Cover for a small circuit board on the back of a motor drive. Datum: the mounting plane; z along the drive from the cable end, x across, 0 on the drive's axis.

- M2 threads in the drive's body at (x,z) (−3,3.5), (6,3.5), (6,7.5). Beyond z 29.5 lies the motor, which offers no threads and ends at z 62.
- Board: x −4.5 to 7.5, z 9 to 45, less the corner by the screws, which is cut off along (x,z) (3,9), (5,11), (7.5,11), and with all corners rounded to 1 mm; 3.7 mm high with its sockets, adjustable by 0.3 mm along z. Motor leads run on to z 54.
- A Ø4 cable leaves at x 1.5 over the end z 0. Two ribs, level with the plane at z 3 and 6.8, lie under it. It must not pull out, nor be cut by the edge.
- A screwdriver needs the space x below −5.6 up to z 21.

Rental units: expect knocks and tugs. 300 a year.

Threads exist only at one end, so the cover must be stiff enough to reach 62 mm from there. I mill it from solid 6061, 18 mm wide and 5.1 mm thick, and anodize it. At 300 a year that needs no tooling.

A pocket 4.1 mm deep clears the 3.7 mm board and leaves a 1 mm roof. It runs on to z 61 for the motor leads. One side is stepped in to x −5.6 as far as z 21.1, for the screwdriver.

The cable is held by the cover itself. Its groove is 3 mm deep, so the Ø4 jacket is squeezed by 1 mm against the ribs, close to all three screws. At the outlet a 1 mm radius runs up both sides of the groove and over its roof, to spare the cable when it is tugged sideways or away from the mounting plane. Sides that end square at z 0 would cut it in a sideways tug. A 2 mm radius on the roof would be gentler, but only 2.1 mm of metal lies above the groove, which would leave no room to round the end's outer edge. So the outlet's radius and the outer edge's round have 1 mm each: the outlet's radius ends 4 mm above the plane, and the round begins at 4.1 mm.

The screw seats lie 3 mm above the mounting plane, so M2 cap heads, 2 mm high, stay just under the surface. Their seats begin at z 1.45, clear of the 1 mm round, which also takes knocks at the cable end.

CAD program (CadQuery, mm):

```python
"""Wiring cover."""

import cadquery as cq

M16 = 1.6
M2 = 2
M25 = 2.5
CLEAR = {M16: 1.8, M2: 2.2, M25: 2.9}
COUNTERBORE = {M16: 3.3, M2: 4.1, M25: 5}  # ISO 4762 heads
POCKET_R = 1.6
BACK_T = 6
FRAME_T = 10
FRAME_H = FRAME_T / 2
BACK_H = -FRAME_H - BACK_T
SQUARE = 20
FACE = SQUARE / 2
MOTOR_RELIEF = 0.4  # board and wiring cover clear a motor of 20.3 square
DECK = FACE + MOTOR_RELIEF  # the body's back face
BODY_W = 52.5
BODY_L = 30
NOTCH_L = 21.6
NOTCH_AT = 5.6
MOTOR_W = BODY_W + BODY_L
FRONT_CAP_L, STACK_L, REAR_CAP_L = 6, 17.5, 9
MOTOR_L = FRONT_CAP_L + STACK_L + REAR_CAP_L
LID_W, LID_WIDTH, LID_OVERHANG, LID_ROUND = 53, 18, 4.5, 1
LID_T = LID_OVERHANG - BACK_H - DECK
LID_L = MOTOR_W + MOTOR_L - LID_W
LID_SCREWS, LID_SEAT = [(-3, 56.5), (6, 56.5), (6, 60.5)], 3
LID_WALL = 1
LID_PLAY = 0.3
BOARD_X = 1.5
BOARD_W = 62
BOARD_WIDTH = 12
BOARD_NOTCH_X, BOARD_NOTCH = 3, 2  # round the cover's screws
BOARD_SET = 0.3  # the board's adjustment along z, each way
CABLE_D = 4
CABLE_SQUEEZE = 1
CABLE_LIP_R = 1  # the cable leaves the cover over this radius; it ends below the outer edge's round
LID_STEP = BODY_W + NOTCH_L - LID_W
LID_OUTLINE = [(-NOTCH_AT, 0), (LID_WIDTH / 2, 0), (LID_WIDTH / 2, LID_L), (-LID_WIDTH / 2, LID_L),
               (-LID_WIDTH / 2, LID_STEP), (-NOTCH_AT, LID_STEP)]
POCKET_SIDES = [BOARD_X + side * (BOARD_WIDTH / 2 + LID_PLAY) for side in (-1, 1)]
POCKET_Z = BOARD_W - BOARD_SET - LID_PLAY - LID_W
LID_POCKET = [
    (POCKET_SIDES[0], POCKET_Z), (BOARD_NOTCH_X, POCKET_Z), (BOARD_NOTCH_X + BOARD_NOTCH, POCKET_Z + BOARD_NOTCH),
    (POCKET_SIDES[1], POCKET_Z + BOARD_NOTCH), (POCKET_SIDES[1], LID_L - LID_WALL), (POCKET_SIDES[0], LID_L - LID_WALL)]

single, *twins = [(x, w - LID_W) for x, w in LID_SCREWS]

pocket = (
    cq.Workplane("XZ")
    .polyline(LID_POCKET).close()
    .extrude(LID_WALL - LID_T)
    .edges("|Y").fillet(POCKET_R)
)

# the groove presses the cable on the body's ribs
groove = (
    cq.Workplane("XY")
    .center(BOARD_X, 0)
    .slot2D(2 * (CABLE_D - CABLE_SQUEEZE), CABLE_D, 90)
    .extrude(BOARD_W - LID_W)
)

counterbores = (
    cq.Workplane("XZ", origin=(0, LID_SEAT, 0))
    .pushPoints([single])
    .circle(COUNTERBORE[M2] / 2)
    .extrude(-LID_T)
    .union(
        cq.Workplane("XZ", origin=(0, LID_SEAT, 0))
        .center(twins[0][0], (twins[0][1] + twins[1][1]) / 2)
        .slot2D(twins[1][1] - twins[0][1] + COUNTERBORE[M2], COUNTERBORE[M2], 90)
        .extrude(-LID_T)
    )
)

screw_holes = (
    cq.Workplane("XZ")
    .pushPoints([single, *twins])
    .circle(CLEAR[M2] / 2)
    .extrude(-LID_T)
)

cover = (
    cq.Workplane("XZ")
    .polyline(LID_OUTLINE).close()
    .extrude(-LID_T)
    # round inside corner
    .edges("|Y").edges(cq.selectors.NearestToPointSelector((-NOTCH_AT, LID_T / 2, LID_STEP)))
    .fillet(POCKET_R)
    .edges("<Z").edges(">Y").fillet(LID_ROUND)
    .cut(pocket)
    .cut(groove)
    # From the groove's arc the radius runs on down both sides
    .edges("<Z").edges("%CIRCLE").fillet(CABLE_LIP_R)
    .cut(counterbores)
    .cut(screw_holes)
)

result = cover
```
